- Carries a crosswise arm, with two suction cups, along the main beam of a sheet lifter. It is slid by hand and then clamped.
- Beam: painted square tube, 90 mm outside, corner radius 6 mm. Its axis is the datum.
- Arm: 50 mm square tube, welded on below, centred and at right angles to the beam.
- Clamp: an M10 × 20 hand screw acts on one upright face of the beam at axis height. Its weld nut is 8 mm high and locates in a 12.5 mm hole.
- Load: 2.4 kN downward, 42.5 mm along the beam from the arm's centreline. The cups swivel, so 3° of tilt is acceptable.
- Room along the beam: 70 mm.
- Dusty workshop; 1,200 a year.

A square tube that fits round a square beam needs only sawing, so the sleeve is a 50 mm length of S355 tube, 100 mm outside with a 4 mm wall. The 92 mm bore leaves 1 mm all round, enough to slide over paint.

The tube's inside seam would spoil that fit. I shave a track 8 mm wide and 0.3 mm deep, in the wall opposite the nut hole, because the screw draws that wall against the beam.

The load hangs outside the sleeve's length, so it tips until its top bears at one end and its bottom at the other. That is 2 mm in 50, or 2.3°, inside the 3° allowed. The edge forces are 3.2 and 0.8 kN. The top wall works hardest: each side takes 1.6 kN at the edge of the beam's flat, 9 mm in from the side wall. Spread over the 50 mm length that is about 110 MPa. It is higher at the bearing end, which a proof load must test.

The model, in build123d:

```python
"""Arm sleeve."""

from build123d import *

SLEEVE, SLEEVE_WALL, SLEEVE_R = 100, 4, 7
SEAM_W, SEAM_DEPTH = 8, 0.3  # the tube's inside seam is shaved out of every sleeve
ARM_SLEEVE_L = 50
WELD_NUT_HOLE = 12.5
UP = (Align.CENTER, Align.CENTER, Align.MIN)


def facing(point, way, x_way=None):
    """The place of a piece whose own z axis points this way."""
    return Location(Plane(origin=point, z_dir=way, x_dir=x_way))


def tube_section(w, h, wall, r):
    with BuildSketch() as section:
        RectangleRounded(w, h, r)
        RectangleRounded(w - 2 * wall, h - 2 * wall, r - wall, mode=Mode.SUBTRACT)
    return section.sketch


def seam_track(plane, bore_size, length):
    """Along the plane's normal, in the wall that its y axis points to."""
    with Locations(plane):
        Box(SEAM_W, bore_size / 2 + SEAM_DEPTH, length, align=(Align.CENTER, Align.MIN, Align.CENTER), mode=Mode.SUBTRACT)


def rod(start, way, d, length, mode=Mode.ADD):
    with Locations(facing(start, way)):
        Cylinder(d / 2, length, align=UP, mode=mode)


def bore(start, way, d, depth):
    rod(start, way, d, depth, Mode.SUBTRACT)


with BuildPart() as sleeve:
    extrude(Plane.YZ * tube_section(SLEEVE, SLEEVE, SLEEVE_WALL, SLEEVE_R), amount=ARM_SLEEVE_L / 2, both=True)
    bore((0, -SLEEVE / 2, 0), (0, 1, 0), WELD_NUT_HOLE, 2 * SLEEVE_WALL)
    seam_track(Plane.ZY, SLEEVE - 2 * SLEEVE_WALL, ARM_SLEEVE_L)

result = sleeve.part
```
